A spindle's 12 mm power lead and three air hoses of 8, 6 and 6 mm pass through the hollow input shaft of a tilt reducer, which spins at about 1,400 rpm round them while they turn only 90 degrees each way with the head; 25 sets a year need something to keep them apart. From the face of the cradle on which the spindle is bolted, the cradle is 20 thick, with a bore of 44.2 and a recess 54.5 wide and 4 deep at that face, and the spindle's back closes the recess, flat but for a pocket of 40 in line with the bore, where the lead and hoses come out; the spinning bore of 46 runs on to 118 deep, screw heads that spin with it stand 4 further out round its end, on a circle of 55, and a wall stands at 192. The lead's plug, 28 across, must pass through, and the bundle bends away sharply as it comes out.

The sleeve has to stand still with the cables while the shaft spins round it, so it belongs to the cradle. A flange of 54 by 3.9 drops into the recess, and the spindle traps it when it is bolted on, with no screws. A flange of 4 would fill the recess and leave no play: turned a little thick, it would press on the spindle and spoil its seat on the cradle. At 3.9 it has 0.1 of play, which lets the far end swing about 0.2 (0.1 / 54 x 118), well inside the 1 round it.

Outside it is 44, which leaves 1 all round to the spinning bore. Inside it is 40, so the 28 plug passes with the 8 hose beside it. That leaves a wall of 2. Acetal is easy on cable jackets and slides without grease if the sleeve ever touches the shaft.

It is 123 long, 5 past the end of the spinning bore and 1 past the screw heads there, so the bundle can't rub on the bore's edge or the heads as it bends away. The mouth opens to 42.4 over the last 2, to take the sharp edge off that bend. It is turned from tube; at 25 a year a mould makes no sense.

CAD program (OpenSCAD, mm):

```openscad
/*
Cable sleeve. Lines the reducer's spinning hollow shaft.

The cradle's face to the spindle lies at z = 50; the sleeve runs down from it to its mouth at z = -73.
*/

$fn = 96;

WAVE_OUT = 30;
WAVE_IN = -48;
CRADLE = 20;
SLEEVE = [44, 54, 4];
SLEEVE_BORE = 40;
SLEEVE_MOUTH = [42.4, 2]; // flared where the spindle's lead bends out of it
SLEEVE_PLAY = 0.1; // the flange is so much thinner than its recess is deep, so that the spindle seats on the cradle
SLEEVE_Z = [WAVE_IN - 25, WAVE_OUT + CRADLE];

r = SLEEVE[0] / 2;
flange = SLEEVE[1] / 2;
bore = SLEEVE_BORE / 2;
low = SLEEVE_Z[0];
high = SLEEVE_Z[1];

module sleeve() {
    rotate_extrude()
        polygon([
            [bore, low + SLEEVE_MOUTH[1]],
            [SLEEVE_MOUTH[0] / 2, low],
            [r, low],
            [r, high - SLEEVE[2] + SLEEVE_PLAY],
            [flange, high - SLEEVE[2] + SLEEVE_PLAY],
            [flange, high],
            [bore, high]
        ]);
}

sleeve();
```
